Electricians tighten the terminals of this circuit breaker to 2 N m, with a flat or a cross screwdriver. The screw turns in place: its tip bears on a fixed copper plate while a threaded steel cage travels along it and clamps the wire.

Distances in mm from the plate's front face, along the axis:

- The cage has an M5 x 0.8 thread, 3.0 long. It travels from 0.1 to 3.1 (open) up to 6.6 to 9.6 (closed).
- A plastic collar surrounds the head. It is 8.3 wide inside up to 13.9, and narrows to 6.8 at 14.2. Its mouth is at 16.8.
- The screw must not fall out through the collar when loosened, and a finger at the mouth must not reach it.
- It is retightened now and then over years indoors.

Two go into each breaker, so plan for 4,000,000 a year.

At this volume a screw is headed and thread rolled, not cut. 23MnB4 heads well and hardens to class 8.8; zinc protects it.

- **Strength:** 2 N m twists the thread's 4.0 mm core with 16 x 2,000 / (π x 4.0³) = 159 N/mm². Class 8.8 yields in shear at about 370.
- **Length:** 12 mm under the head puts the head just behind the collar's narrow part. The thread is 11.2 mm long, and the cage needs 9.6 mm of it.
- **Neck:** the last 0.8 mm under the head stays at the 4.5 mm blank diameter, where rolling stops.
- **Head:** at 8 mm it can't pass the 6.8 mm mouth. Its domed top, 2.8 mm high, reaches into the narrow part but stays 2 mm below the collar's edge.
- **Drive:** a cross recess 2.2 mm deep and a slot 1 mm wide take either screwdriver. The slot is 1.1 mm deep and runs out level with the top of the 1.7 mm rim, so the rim stays whole.

The model, in build123d:

```python
"""Terminal screw, head up. Z = 0 is the underside of the head; the tip, at Z = -12, bears on the plate's front face."""

from math import atan2, cos, degrees, hypot, radians, sin
from build123d import *

def polar(radius, angle, about=(0, 0)):
    return about[0] + radius * cos(radians(angle)), about[1] + radius * sin(radians(angle))


def turned(point, angle, about=(0, 0)):
    return polar(hypot(*point), bearing((0, 0), point) + angle, about)


def bearing(a, b):
    return degrees(atan2(b[1] - a[1], b[0] - a[0]))


DRAFT = 0.6
SCREW_D, SCREW_PITCH, SCREW_L, HEAD_D, HEAD_RIM, HEAD_H, RECESS, SLOT_W, SLOT_DEPTH = 5, 0.8, 12, 8, 1.7, 2.8, 2.2, 1, 1.1
BLANK_D = 4.5
CROSS = [turned(p, a) for a in (0, 90, 180, 270) for p in ((2.3, -0.5), (2.3, 0.5), (1, 0.5), (0.5, 1))]


def outline(points):
    """A flat face through corners (x, y) or (x, y, radius)."""
    with BuildSketch() as sketch:
        with BuildLine():
            Polyline([p[:2] for p in points], close=True)
        make_face()
        for x, y, radius in (p for p in points if len(p) == 3):
            fillet(sketch.vertices().sort_by_distance((x, y, 0))[0], radius)
    return sketch.sketch


def block(x0, y0, x1, y1):
    return outline([(x0, y0), (x1, y0), (x1, y1), (x0, y1)])


def rise(z0, z1, *sketches, mode=Mode.ADD, draft=DRAFT):
    """Extrudes the sketches from z0 to z1 into the part being built, narrowing by the draft."""
    solids = [Solid.extrude(face.moved(Pos(Z=z0)), (0, 0, z1 - z0)) for sketch in sketches for face in sketch.faces()]
    if draft:
        start = Plane((0, 0, z0), z_dir=(0, 0, z1 - z0))
        solids = [s.draft([f for f in s.faces() if abs(f.normal_at().Z) < 0.5], start, draft) for s in solids]
    add(solids, mode=mode)


def sink(z0, z1, *sketches, draft=DRAFT):
    rise(z0, z1, *sketches, mode=Mode.SUBTRACT, draft=draft)


with BuildPart() as screw:
    with BuildSketch(Plane.XZ):
        with BuildLine():
            Polyline((0, HEAD_H), (0, -SCREW_L), (SCREW_D / 2, -SCREW_L), (SCREW_D / 2, -SCREW_PITCH), (BLANK_D / 2, -SCREW_PITCH), (BLANK_D / 2, 0), (HEAD_D / 2, 0), (HEAD_D / 2, HEAD_RIM))
            TangentArc((0, HEAD_H), (HEAD_D / 2, HEAD_RIM), tangent=(1, 0))
        make_face()
    revolve(axis=Axis.Z)
    sink(HEAD_H, HEAD_H - RECESS, outline(CROSS), draft=0)
    sink(HEAD_H, HEAD_H - SLOT_DEPTH, block(-HEAD_D, -SLOT_W / 2, HEAD_D, SLOT_W / 2), draft=0)

result = screw.part
```
